- Joins a wind rotor to the hand of a small figure, which it moves round in a circle.
- Datum: rear face of the rotor's hub, on the shaft axis; x rearward.
- The hub is 9 mm thick, clamped between two M3 nuts (2.4 mm) on 0.5 mm washers.
- Front bearing: 3.3 mm bore, closing to about 3.2 mm toward its rear end, x = 3.1 to 8.1. Rear bearing: 3.3 mm bore, x = 160 to 161.
- A 3 mm bore collar sits at x = 161.3 to 166.3.
- The hand is a 0.8 mm plate with a 3.3 mm hole, at x = 184 to 185. Its hole circles 11 mm off the axis, and slides 0.8 mm along.
- Loads: rotor 1.5 N, centred 16 mm ahead of the datum; up to 5 N at the hand.
- Damp air, a drop of oil. 200 a year.

The bearings call for 3 mm wire. I take soft stainless 304, which bends cold and doesn't rust. One piece makes shaft, crank and pin, so there is no joint to work loose.

The hand's 5 N acts 24 mm behind the rear bearing: 120 N·mm, or about 45 MPa in the wire, well within what it takes.

Between collar and hand there is 18 mm for the 11 mm offset. Two 60 degree bends on a 5 mm centreline radius do it in 12 mm, and the inside radius of 3.5 mm stays above the wire's own diameter. The pin is straight from 5 mm ahead of the hand to 12 mm behind it, so the hand can slide freely. The front stays straight, for an M3 thread and so that bearings and collar slip on from that end. Both ends are chamfered 0.4 mm.

The part in OpenSCAD (millimetres):

```openscad
// Crankshaft. Along x with its crank toward +y; the brief's datum is at x = -97.4 here.

$fn = 96;
eps = 0.01;

STRIP_T = 17;
BEAM_FRONT = -73;
REAR_POST_X = 54;
BRACKET_X = REAR_POST_X + STRIP_T / 2;
SHEET_T = 0.8;
WIRE_D = 3;
WIRE_R = 5;
// the crank's web
THROW = 11;
CRANK_BEND = 60;
CRANK_END = 100;
WIRE_CHAMFER = 0.4;
SPACER_L = 3.5;
COLLAR_L = 5;
COLLAR_ROOM = 1;
// the end float
COLLAR_PLAY = 0.6;
SPACER_PLAY = 0.2;
TAB_X = BEAM_FRONT - STRIP_T - SHEET_T;
COLLAR_X = BRACKET_X + SHEET_T + COLLAR_PLAY;
CRANK_X = COLLAR_X + COLLAR_L + COLLAR_ROOM;
CRANK_WEB = (THROW - 2 * WIRE_R * (1 - cos(CRANK_BEND))) / sin(CRANK_BEND);
CROSS_T = 9;
NUT_T = 2.4;
WASHER_T = 0.5;
THREAD_OUT = 0.7;
HUB_X = TAB_X - SPACER_L - SPACER_PLAY - NUT_T - WASHER_T;  // rear face of the hub, the brief's datum
SHAFT_X = HUB_X - CROSS_T - WASHER_T - NUT_T - THREAD_OUT;  // front end of the wire

bend = [WIRE_R * sin(CRANK_BEND), WIRE_R * (1 - cos(CRANK_BEND))];
handle_x = CRANK_X + 2 * bend[0] + CRANK_WEB * cos(CRANK_BEND);

// straight wire along z, chamfered at z = 0
module wire_end(length) {
    r = WIRE_D / 2;
    rotate_extrude()
        polygon([
            [0, 0],
            [r - WIRE_CHAMFER, 0],
            [r, WIRE_CHAMFER],
            [r, length],
            [0, length]
        ]);
}

// bent wire about z, from the x axis
module elbow() {
    rotate_extrude(angle = CRANK_BEND)
        translate([WIRE_R, 0])
            circle(d = WIRE_D);
}

module shaft() {
    union() {
        translate([SHAFT_X, 0, 0])
            rotate([0, 90, 0])
                wire_end(CRANK_X - SHAFT_X + eps);

        translate([CRANK_X, WIRE_R, 0])
            rotate(-90)
                elbow();

        translate([CRANK_X + bend[0], bend[1], 0])
            rotate(CRANK_BEND)
                translate([-eps, 0, 0])
                    rotate([0, 90, 0])
                        cylinder(d = WIRE_D, h = CRANK_WEB + 2 * eps);

        translate([handle_x, THROW - WIRE_R, 0])
            rotate(90)
                elbow();

        translate([CRANK_END, THROW, 0])
            rotate([0, -90, 0])
                wire_end(CRANK_END - handle_x + eps);
    }
}

shaft();
```
